Three idle rollers guide the label web and the empty liner through a pallet label printer. All three are the same piece.

- Web: up to 168 mm wide, pulled with up to 18 N. It can wrap half round, so the roller carries up to 36 N.
- Each roller turns on a fixed axle, 15 mm thick between its shoulders, with a 12 x 24 x 6 mm ball bearing flush with each end of the roller.
- Length over the ends: 180 mm.
- At one place the rim of the label reel comes within 18 mm of the roller's axis.
- The web starts and stops with every label, so the roller should be light to turn. It mustn't mark the paper.
- 300 a year, indoors.

The reel's rim limits the radius to less than 18 mm, and the 24 mm bearings need a wall round them. An outside of 30 mm passes the rim by 3 mm and leaves 3 mm of wall at the bearings.

I turn it from aluminium tube, one end after the other. Starting from tube saves boring 180 mm of solid bar, and the piece weighs only about 0.19 kg, so the web starts it easily.

The bore is 20 mm. It clears the 15 mm axle by 2.5 mm all round, and leaves a 2 mm shoulder behind each bearing. The seats are 6 mm deep, so the bearings end flush, and 23.99 mm wide, so they grip the outer rings.

The load hardly bends it: 36 x 180³/(48 x 69,000 x 31,900) = 0.002 mm. The surface is plain and straight, with 6 mm beyond the web on each side. Chamfers of 0.5 mm at both ends keep edges off the paper and lead the bearings in.

The model, in build123d:

```python
"""Roller."""

from build123d import *

BEARINGS = {"F688": (8, 16, 5), "6901": (12, 24, 6), "6001": (12, 28, 8), "6002": (15, 32, 9), "6004": (20, 42, 12),
            "6006": (30, 55, 13), "7006": (30, 55, 13), "6806": (30, 42, 7), "6810": (50, 65, 7)}  # ISO 15: bore, outside, width
LEAD_IN = 0.5
PRESS = 0.02  # taken off a seat that grips its bearing or dowel (N7)
SEATS = {code: (bore, outside - (PRESS if outside > 25 else PRESS / 2), width) for code, (bore, outside, width) in BEARINGS.items()}
ROLLER_D = 30
ROLLER_BORE = 20
ROLLER_L = 180


def half_section(points):
    """Half of a turned piece's section: (diameter, z), or (diameter, z, chamfer)."""
    line = []
    for k, point in enumerate(points):
        here = Vector(point[0] / 2, 0, point[1])
        ways = [(Vector(points[j % len(points)][0] / 2, 0, points[j % len(points)][1]) - here).normalized() for j in (k - 1, k + 1)]
        line += [here + way * point[2] for way in ways] if len(point) > 2 else [here]
    return Face(Wire.make_polygon(line))


def turn(points):
    revolve(half_section(points), Axis.Z)


ROLLER_WIDTH = BEARINGS["6901"][2]

outside = SEATS["6901"][1]
with BuildPart() as roller:
    turn([(outside, 0, LEAD_IN), (ROLLER_D, 0, LEAD_IN), (ROLLER_D, ROLLER_L, LEAD_IN), (outside, ROLLER_L, LEAD_IN),
          (outside, ROLLER_L - ROLLER_WIDTH), (ROLLER_BORE, ROLLER_L - ROLLER_WIDTH), (ROLLER_BORE, ROLLER_WIDTH), (outside, ROLLER_WIDTH)])

result = roller.part
```
